A technician's finger presses this to release the handle of a drive tray. Datum: the button's axis, with y rearward; the housing's face is at y -17.

The housing gives a pocket 11.5 mm high, with its left wall 5 from the axis and its floor at y -13.5. A sleeve, 4.3 outside and 2.4 bore, stands from y -14.4 to -9.1. Above and below it are ways 3.8 wide, from 3.5 to 5.3 off the axis. They open behind a rim at y -8, which can hold the button in. The pawl's arm waits on the axis at y -8.8 and must be pushed 1.6 back; it returns the button with 2 to 4 N.

It should stand slightly proud and must not jam when pressed at a corner. V-0 plastic, no loose fasteners, 300,000 a year.

One PC-ABS V0 moulding does the pressing, guiding and holding. The cap is 9 × 10.5 and stands 0.5 proud. Its back is at y -15.1, so the pocket's floor stops it after exactly 1.6.

A 2.2 stem runs in the sleeve and ends in a rounded tip at the pawl's arm. The cap is hollowed round the stem's root, so the sleeve can enter it during the stroke. Two legs, 3.6 wide, slide in the outer ways and resist tilting from a corner push.

Each leg ends in a barb reaching 5.9, which catches behind the rim and ends the return. Snapping in bends a leg by 0.6 over 7.1: 1.5 × 1.2 × 0.6 / 7.1² = 2 % strain, acceptable once. The leg thins toward its tip, which lowers that further. The barbs need a slide above and one below.

The model, in CadQuery:

```python
"""Button. The stem works the pawl; the barbs of the two legs end the way back."""

import cadquery as cq

DRAFT = 0.6
FIT = 0.1
FACE = -17
COLLAR_END = -8
BUTTON_W = 9
BUTTON_H = 10.5
BUTTON_T = 2.4
BUTTON_PROUD = 0.5
STROKE = 1.6
BUTTON_BACK = FACE - BUTTON_PROUD + BUTTON_T
POCKET_FLOOR = BUTTON_BACK + STROKE
LEG_W, LEG_OUT, LEG_ROOT, LEG_TIP, BARB_OUT, BARB_L, STEM_D, PLAY = 3.6, 5.2, 4, 4.3, 5.9, 1.6, 2.2, 0.15
SLEEVE_D = 4.3
SLEEVE_FRONT = POCKET_FLOOR - 0.9
PAWL_Y = -2.35
ARM_FRONT = -6.45

stem_root = SLEEVE_FRONT - STROKE - FIT

button = (
    cq.Workplane("XZ", origin=(0, BUTTON_BACK, 0))
    .sketch()
    .rect(BUTTON_W, BUTTON_H)
    .vertices()
    .fillet(0.6)
    .finalize()
    .extrude(BUTTON_T, taper=DRAFT)
    .faces("<Y")
    .edges()
    .fillet(0.4)
    .faces(">Y")
    .workplane(origin=(0, BUTTON_BACK, 0))
    .hole(SLEEVE_D + 4 * PLAY, BUTTON_BACK - stem_root)
)

stem = (
    cq.Workplane("ZX", origin=(0, stem_root, 0))
    .circle(STEM_D / 2)
    .extrude(PAWL_Y + ARM_FRONT - stem_root, taper=DRAFT)
    .faces(">Y")
    .edges()
    .fillet(0.9)
)

legs = (
    cq.Workplane("YZ")
    .polyline([(BUTTON_BACK, LEG_ROOT), (COLLAR_END + BARB_L, LEG_TIP), (COLLAR_END + BARB_L, LEG_OUT), (COLLAR_END + 0.2, BARB_OUT),
               (COLLAR_END, BARB_OUT), (COLLAR_END, LEG_OUT), (BUTTON_BACK, LEG_OUT)])
    .close()
    .extrude(LEG_W / 2, both=True)
    .mirror("XY", union=True)
)

result = button.union(stem).union(legs)
```
